Each squeeze of a pipe cutter's lever pushes the toothed blade one step further through this pawl, in compression with up to 2.4 kN. It swings on a 4.9 mm pin in a lever channel 11.8 mm wide; from that pin, at the start of a stroke, the tooth root that it pushes is centred near (-2.6, 22.5), has a 0.85 mm radius and belongs to a blade 2.5 mm thick in the middle of the channel. A torsion spring, 6.6 mm outside and 4.6 mm long, is coiled round the same pin, and its free leg, which points toward (5.9, 13.6), must press the pawl onto the teeth. The pawl slides back over a tooth after every squeeze, and 100,000 are needed a year.

The spring sits just where a solid pawl would have its hub, so the pawl is a saddle: C45 strip folded to a U, with an eye in each leg. It is 10.8 mm wide outside, which suits the channel, and 7.6 mm inside, which clears the coil. The wide stance also keeps it from twisting.

The strip is 1.6 mm thick, twice the nose radius, so the web's front edge rounds fully to 0.8 mm and beds in the root. Only the middle 4.4 mm is ground, enough for the 2.5 mm blade. The nose's centre lies 22.7 mm from the pin.

The eyes bear 2400 / (2 × 1.6 × 5) = 150 MPa. The inside bend radius is 2.4 mm, one and a half thicknesses, so the strip folds without cracking. The legs run forward to the nose and stiffen the web. The web's back edge takes the spring's leg. A progressive die makes the blank and the fold; hardening follows, against wear from the teeth.

The part in OpenSCAD (millimetres):

```openscad
// Drive pawl, about its pin; drawn turned 57.5 degrees anticlockwise from its place at the start of a stroke.

$fn = 96;
eps = 0.01;

PAWL_BORE = 5;
PAWL_NOSE = 0.8; // the radius of the nose, which beds in the tooth root
PAWL_T = 2 * PAWL_NOSE;
PAWL_BEND = 2.4;
PAWL_HALF = 5.4;
WEB_TIP = -21.2;
WEB_BACK = -8;
WEB_TOP = 10.7;
NOSE_WIDE = 4.4;
// [x, y, corner radius]
PAWL_LEG = [
    [WEB_TIP, 5.6, 1],
    [-6, -0.3, 4],
    [-1, -7.5, 1],
    [6.5, -1, 4.4],
    [1.5, 5.4, 5],
    [WEB_BACK, 5.4, 0.8]
];

function xy(p) = [p[0], p[1]];
function unit(v) = v / norm(v);

// The arc of radius r that rounds corner b between a and c.
function corner_arc(a, b, c, r) =
    let (
        u = unit(a - b),
        v = unit(c - b),
        half = acos(u * v) / 2,
        centre = b + unit(u + v) * r / sin(half),
        start = b + u * r / tan(half) - centre,
        from = atan2(start[1], start[0]),
        sweep = (180 - 2 * half) * sign(cross(b - a, c - b)),
        steps = ceil($fn * abs(sweep) / 360)
    )
    [for (i = [0:steps])
        let (t = from + sweep * i / steps)
        centre + r * [cos(t), sin(t)]];

// A polygon of [x, y, r] corners; r = 0 leaves a corner sharp.
module rounded_polygon(corners) {
    n = len(corners);
    polygon([
        for (i = [0:n - 1])
            let (
                a = xy(corners[(i + n - 1) % n]),
                b = xy(corners[i]),
                c = xy(corners[(i + 1) % n]),
                r = corners[i][2]
            )
            each (r > 0 ? corner_arc(a, b, c, r) : [b])
    ]);
}

// The bent strip's envelope, set in by wall, in section.
module fold(wall) {
    top = WEB_TOP - wall;
    half = PAWL_HALF - wall;
    r = PAWL_BEND + PAWL_T - wall;
    rounded_polygon([
        [-15 - wall, -half, 0],
        [top, -half, r],
        [top, half, r],
        [-15 - wall, half, 0]
    ]);
}

module pawl() {
    intersection() {
        linear_extrude(2 * PAWL_HALF + 2 * eps, center = true)
            difference() {
                rounded_polygon(concat(
                    [[WEB_BACK, WEB_TOP + eps, 0], [WEB_TIP, WEB_TOP + eps, 0]],
                    PAWL_LEG
                ));
                circle(d = PAWL_BORE);
            }

        // the fold
        rotate([90, 0, 90])
            linear_extrude(60, center = true)
                difference() {
                    fold(0);
                    fold(PAWL_T);
                }
    }
}

// the round nose
module nose() {
    translate([WEB_TIP + PAWL_NOSE, WEB_TOP - PAWL_NOSE, 0])
        linear_extrude(NOSE_WIDE, center = true)
            difference() {
                translate([-PAWL_T / 2, 0])
                    square([PAWL_T, 2 * PAWL_T], center = true);
                circle(r = PAWL_NOSE + 0.01);
            }
}

difference() {
    pawl();
    nose();
}
```
